- Job: visible front of a desktop voice companion. It carries screen and main board, and stops the keys.
- Datum: picture centre; depth y runs rearward from the body's front.
- Body: recess 45.2 x 48.2 mm, radius 6.1, 2.5 deep; opening behind it 43.6 x 46.6. Paired catch ribs at ±11 up end at y = 12.5, 43.7 apart. Up to 4 mm may stand proud.
- Screen: 31.5 x 33.7 x 2.1 mm, centred 0.5 low, glass at y = -0.64; picture 27.7 square.
- Board: front at y = 2.9; 1.7 x 5 screws at (±17.6, ±19.1). Its top edge, 20.1 up, can bear load; slots 1.7 wide at x = ±4.8, ±14.1.
- Microphones: x = ±17.4, 4.2 up, with 3 x 4 mm oval seals.
- Keys: x = 0, ±9.6, y = 8.5, undersides 22.1 up; stop after 0.8 mm with 35 N. A 3 mm pad under each, at y = 8.1, stays free.
- 50 N push on the face.
- 30,000 yearly.

One ABS moulding does the work of frame, chassis and key stop, which saves brackets at this volume. The face is 2 mm thick and the skirt 1.5 mm. The window, 28.4 x 29.5 mm, clears the picture by 0.35 mm at the sides and 0.9 mm above and below. Low ribs with sloped ends lead the screen into place, and some also hold the microphone seals.

Four bosses carry the board. Above it a shelf 1.2 mm thick reaches under the keys. It stands on four webs that pass through the board's slots, and it bears on the board's edge, since the keys press 4.4 mm behind the board. Slots in the shelf clear the pads.

Four hooks, 1.25 mm thick and free over 10.1 mm, bend 0.6 mm to snap in: 1.5 x 1.25 x 0.6 / 10.1² = 1.1% strain. A slide on each side forms the barbs. The gate sits in a pocket that the recess hides.

The part in CadQuery (millimetres):

```python
"""Bezel. Lies on its face, at z = 0. The brief's depth y is z - 3 here, and y runs up from the picture's centre."""

import math
import cadquery as cq

DRAFT, SHOW_DRAFT = 0.5, 1
SHUT_DRAFT = 3  # where the mould's halves shut on each other
GATE_POCKET_W, GATE_POCKET_D, GATE_POCKET_H = 4, 0.5, 1  # sinks a gate's vestige below an edge that fits into the shell
LEAD_IN = 0.3
RIB = 1.1
INNER_R = 0.4
BODY_H = 62
BODY_D = 41
WALL = 1.8
REBATE_D = 2.5
LEDGE = 0.7
CATCH_Y = 12.5
CATCH_PLAY = 0.15
BEZEL_W, BEZEL_H, BEZEL_R, BEZEL_EDGE_R = 45, 48, 6, 1.2
BEZEL_Z, BEZEL_PROUD, FACE_T = 35.4, 3, 2
WINDOW_W, WINDOW_H, WINDOW_R, WINDOW_BEVEL, WINDOW_EDGE_R = 28.4, 29.5, 0.5, 7, 0.5  # the window clears the lit area by 0.35 at the left and right, and by 0.9 above and below
PINHOLE_X, PINHOLE_UP, PINHOLE_MOUTH, PINHOLE_D, PINHOLE_CONE = 16.7, 4.2, 2.2, 1.5, 70
PINHOLE_STEP, INLET_D = 1.1, 1.8  # at this depth the inlet steps aside, clear of the display's edge
SKIRT_T, POCKET_RIB_H, TIE_L = 1.5, 2, 3.5
SIDE_RIB_DOWN, END_RIB_PITCH, POCKET_LEAD, POCKET_LEAD_ANGLE = 6, 7, 0.9, 30  # ribs that locate the display
SHELF_T = 1.2
SHELF_L = 10.8
SHELF_SLOT = 4
OUTER_WEB_X = 14.1
WEB_T = 1.2
WEB_LEAD = 2.5
HOOK_W, HOOK_T, HOOK_UP, HOOK_PLAY = 5, 1.25, 11, 0.1
BARB, BARB_W, BARB_LAND, BARB_LEAD = 0.7, 4.6, 0.4, 30
BUTTON_PITCH = 9.6
BUTTON_Y = 8.5
OUTER_BUTTON_W, MIDDLE_BUTTON_W, BUTTON_D = 4.8, 6.4, 5.6  # widths and depth of the keys' caps
BUTTON_LIP = 0.8
BUTTON_FLANGE_T = 1.2
RIDGE_H = 1
KEY_PAD_D, KEY_PAD_T = 3, 2  # rubber of 60 Shore A, which passes about 15 N of a 50 N press to the switch
FREE_PLAY = 0.2
KEY_TRAVEL = 0.8
PILOT_D = 1.35
PILOT_L = 4.4
BOSS_D = 3.8
DISPLAY_W = 31.5
DISPLAY_H = 33.7
DISPLAY_T = 2.1
DISPLAY_PLAY = 0.15
DISPLAY_DOWN = 0.5  # the driver's ledge lies below the lit area
GASKET_T = 0.5
DISPLAY_SQUEEZE = 0.28
PAD_T = 2
MIC_X = 17.4
BOOT_W = 3
BOOT_H = 4
BOARD_T = 1.2
BOARD_HOLE_X, BOARD_HOLE_UP = 17.6, 19.1
SWITCH_AXIS = 4
PLUNGER_TIP = 3.15
SLOPE = math.tan(math.radians(DRAFT))
ROOM_TOP = BODY_H - WALL
OPENING_W = BEZEL_W - 2 * LEDGE
BEZEL_T = BEZEL_PROUD + REBATE_D
HOOK_X = OPENING_W / 2 - HOOK_PLAY
CATCH_UP = BEZEL_PROUD + CATCH_Y + CATCH_PLAY
DISPLAY_UP = FACE_T + GASKET_T * (1 - DISPLAY_SQUEEZE)
BOARD_UP = DISPLAY_UP + DISPLAY_T + PAD_T * (1 - DISPLAY_SQUEEZE)
POCKET_W, POCKET_H = DISPLAY_W + 2 * DISPLAY_PLAY, DISPLAY_H + 2 * DISPLAY_PLAY
BUTTONS = [(-BUTTON_PITCH, OUTER_BUTTON_W), (0, MIDDLE_BUTTON_W), (BUTTON_PITCH, OUTER_BUTTON_W)]
BUTTON_Z = round(ROOM_TOP - (BODY_D - BUTTON_Y + BUTTON_D / 2 + BUTTON_LIP) * SLOPE - FREE_PLAY, 2)
RIDGE_UP = BUTTON_Z - BUTTON_FLANGE_T - RIDGE_H - BEZEL_Z
SWITCH_UP = RIDGE_UP - KEY_PAD_T - PLUNGER_TIP
SWITCHES = [(-x, SWITCH_UP) for x, _ in BUTTONS]
SHELF_UP = RIDGE_UP - KEY_TRAVEL + (BEZEL_PROUD + BUTTON_Y - FACE_T) * SLOPE
WEBS, WEB_FOOT = (-OUTER_WEB_X, -BUTTON_PITCH / 2, BUTTON_PITCH / 2, OUTER_WEB_X), POCKET_H / 2 - DISPLAY_DOWN
BOARD_SCREWS = [(x, up) for up in (BOARD_HOLE_UP, -BOARD_HOLE_UP) for x in (-BOARD_HOLE_X, BOARD_HOLE_X)]


def facing_down(z):
    return cq.Plane(origin=(0, 0, z), xDir=(-1, 0, 0), normal=(0, 0, -1))


def rounded(width, height, radius):
    return cq.Sketch().rect(width, height).vertices().fillet(radius).reset()


def bezel_outline(more=0.0):
    return rounded(BEZEL_W + 2 * more, BEZEL_H + 2 * more, BEZEL_R + more)


def gate_pocket(edge, parting):
    """Across the edge at that y, and down from the parting face."""
    return (
        cq.Workplane(facing_down(parting))
        .center(0, edge)
        .rect(GATE_POCKET_W, 2 * GATE_POCKET_D)
        .extrude(GATE_POCKET_H, taper=SHUT_DRAFT)
    )


def key_shelf():
    """Part of the bezel: it reaches over the main board's edge and under the caps. Its webs pass between the switches, and locate the display's upper edge."""
    tip, pad_up = FACE_T + SHELF_L, BOARD_UP + BOARD_T + SWITCH_AXIS
    # lead-ins for display and board
    shelf = (
        cq.Workplane("XY", origin=(0, (SHELF_UP + WEB_FOOT) / 2, FACE_T))
        .rect(2 * OUTER_WEB_X + WEB_T, SHELF_UP - WEB_FOOT)
        .extrude(SHELF_L, taper=DRAFT)
        .faces(">Z")
        .edges("<Y")
        .chamfer(WEB_LEAD)
    )
    lead_angle = 45 + DRAFT / 2
    lead_h = (SHELF_L * SLOPE + LEAD_IN) / math.tan(math.radians(lead_angle))
    low, high = WEB_FOOT - WEB_T, SHELF_UP - SHELF_T
    for left, right in zip(WEBS, WEBS[1:]):
        for height, angle in ((SHELF_L, DRAFT), (lead_h, lead_angle)):
            shelf = shelf.cut(
                cq.Workplane("XY", origin=((left + right) / 2, (low + high) / 2, tip - height))
                .rect(right - left - WEB_T, high - low)
                .extrude(height, taper=-angle)
            )
    # a slot for each key pad
    slot_h = tip - pad_up + SHELF_SLOT / 2
    slot = (
        cq.Sketch()
        .trapezoid(SHELF_SLOT + LEAD_IN / 2, slot_h, 90 - 2 * SHOW_DRAFT, angle=180)
        .vertices("<Y")
        .fillet(KEY_PAD_D / 2)
        .reset()
    )
    slots = (
        cq.Workplane("XZ", origin=(0, SHELF_UP, tip - slot_h / 2))
        .pushPoints([(x, 0) for x, _ in SWITCHES])
        .placeSketch(slot)
        .extrude(2 * SHELF_T)
    )
    return shelf.cut(slots)


skirt_x, skirt_y = (BEZEL_W - SKIRT_T) / 2, (BEZEL_H - SKIRT_T) / 2
flare = FACE_T * math.tan(math.radians(WINDOW_BEVEL))
funnel = POCKET_LEAD * math.tan(math.radians(POCKET_LEAD_ANGLE))
barb_root = HOOK_T / 4
ramp = (BARB + barb_root) / math.tan(math.radians(BARB_LEAD))

bezel = (
    cq.Workplane(facing_down(BEZEL_T))
    .placeSketch(bezel_outline())
    .extrude(BEZEL_T, taper=SHOW_DRAFT)
    .faces("<Z")
    .edges()
    .fillet(BEZEL_EDGE_R)
)
cavity = (
    cq.Workplane(facing_down(BEZEL_T))
    .placeSketch(bezel_outline(-SKIRT_T))
    .extrude(BEZEL_T - FACE_T, taper=SHOW_DRAFT)
    .faces("<Z")
    .edges()
    .fillet(INNER_R)
)
bezel = bezel.cut(cavity).cut(gate_pocket(-BEZEL_H / 2, BEZEL_T))

# bevelled window
window = (
    cq.Workplane("XY")
    .placeSketch(rounded(WINDOW_W + 2 * flare, WINDOW_H + 2 * flare, WINDOW_R + flare))
    .extrude(FACE_T, taper=WINDOW_BEVEL)
)
bezel = (
    bezel.cut(window)
    .faces("<Z")
    .edges(cq.selectors.BoxSelector((-WINDOW_W / 2 - 1, -WINDOW_H / 2 - 1, -1), (WINDOW_W / 2 + 1, WINDOW_H / 2 + 1, 1)))
    .fillet(WINDOW_EDGE_R)
)

# sound inlets
bezel = (
    bezel.copyWorkplane(cq.Workplane(facing_down(0)))
    .pushPoints([(-PINHOLE_X, PINHOLE_UP), (PINHOLE_X, PINHOLE_UP)])
    .cskHole(PINHOLE_D, PINHOLE_MOUTH, PINHOLE_CONE, PINHOLE_STEP)
)
bezel = bezel.cut(
    cq.Workplane("XY", origin=(0, 0, PINHOLE_STEP))
    .pushPoints([(-MIC_X, PINHOLE_UP), (MIC_X, PINHOLE_UP)])
    .circle(INLET_D / 2)
    .extrude(FACE_T - PINHOLE_STEP)
)

# ribs from the skirt to the display's edges; three on each side hold a boot
ribs = cq.Workplane("XY", origin=(0, 0, FACE_T))
for up, end in (
    (PINHOLE_UP + (BOOT_H + RIB) / 2, POCKET_W / 2),
    (PINHOLE_UP, MIC_X + BOOT_W / 2),
    (PINHOLE_UP - (BOOT_H + RIB) / 2, POCKET_W / 2),
    (-SIDE_RIB_DOWN, POCKET_W / 2),
):
    middle = (skirt_x + end) / 2
    ribs = ribs.pushPoints([(-middle, up), (middle, up)]).rect(skirt_x - end, RIB)
end_rib_y = -(skirt_y + POCKET_H / 2 + DISPLAY_DOWN) / 2
ribs = (
    ribs.pushPoints([(-END_RIB_PITCH / 2, end_rib_y), (END_RIB_PITCH / 2, end_rib_y)])
    .rect(RIB, skirt_y - POCKET_H / 2 - DISPLAY_DOWN)
    .extrude(POCKET_RIB_H, taper=DRAFT)
)
bezel = bezel.union(ribs)

# their ends slope, to lead the display in
bezel = bezel.cut(
    cq.Workplane(facing_down(FACE_T + POCKET_RIB_H))
    .center(0, -DISPLAY_DOWN)
    .rect(POCKET_W + 2 * funnel, POCKET_H + 2 * funnel)
    .extrude(POCKET_LEAD, taper=POCKET_LEAD_ANGLE)
)

# four bosses carry the main board, each tied to its corner
bezel = bezel.union(
    cq.Workplane("XY", origin=(0, 0, FACE_T))
    .pushPoints(BOARD_SCREWS)
    .circle(BOSS_D / 2)
    .extrude(BOARD_UP - FACE_T, taper=DRAFT)
)
for (x, up), angle in zip(BOARD_SCREWS, (135, 45, -135, -45)):
    bezel = bezel.union(
        cq.Workplane("XY")
        .transformed(offset=(x, up, FACE_T), rotate=(0, 0, angle))
        .rect(TIE_L, RIB, centered=(False, True))
        .extrude(POCKET_RIB_H, taper=DRAFT)
    )
bezel = (
    bezel.copyWorkplane(cq.Workplane("XY", origin=(0, 0, BOARD_UP)))
    .pushPoints(BOARD_SCREWS)
    .cskHole(PILOT_D, PILOT_D + 2 * LEAD_IN, 90, PILOT_L)
)
bezel = bezel.union(key_shelf())

# four snap hooks
bezel = bezel.union(
    cq.Workplane("XY", origin=(0, 0, FACE_T))
    .rarray(2 * HOOK_X - HOOK_T, 2 * HOOK_UP, 2, 2)
    .rect(HOOK_T, HOOK_W)
    .extrude(CATCH_UP + BARB_LAND + ramp - FACE_T, taper=DRAFT)
)
for side in (1, -1):
    for up in (HOOK_UP, -HOOK_UP):
        bezel = bezel.union(
            cq.Workplane(cq.Plane(origin=(side * HOOK_X, up, CATCH_UP), xDir=(side, 0, 0), normal=(0, -side, 0)))
            .polyline([(-barb_root, 0), (BARB, 0), (BARB, BARB_LAND), (-barb_root, BARB_LAND + ramp)])
            .close()
            .extrude(BARB_W / 2, both=True)
        )

result = bezel
```
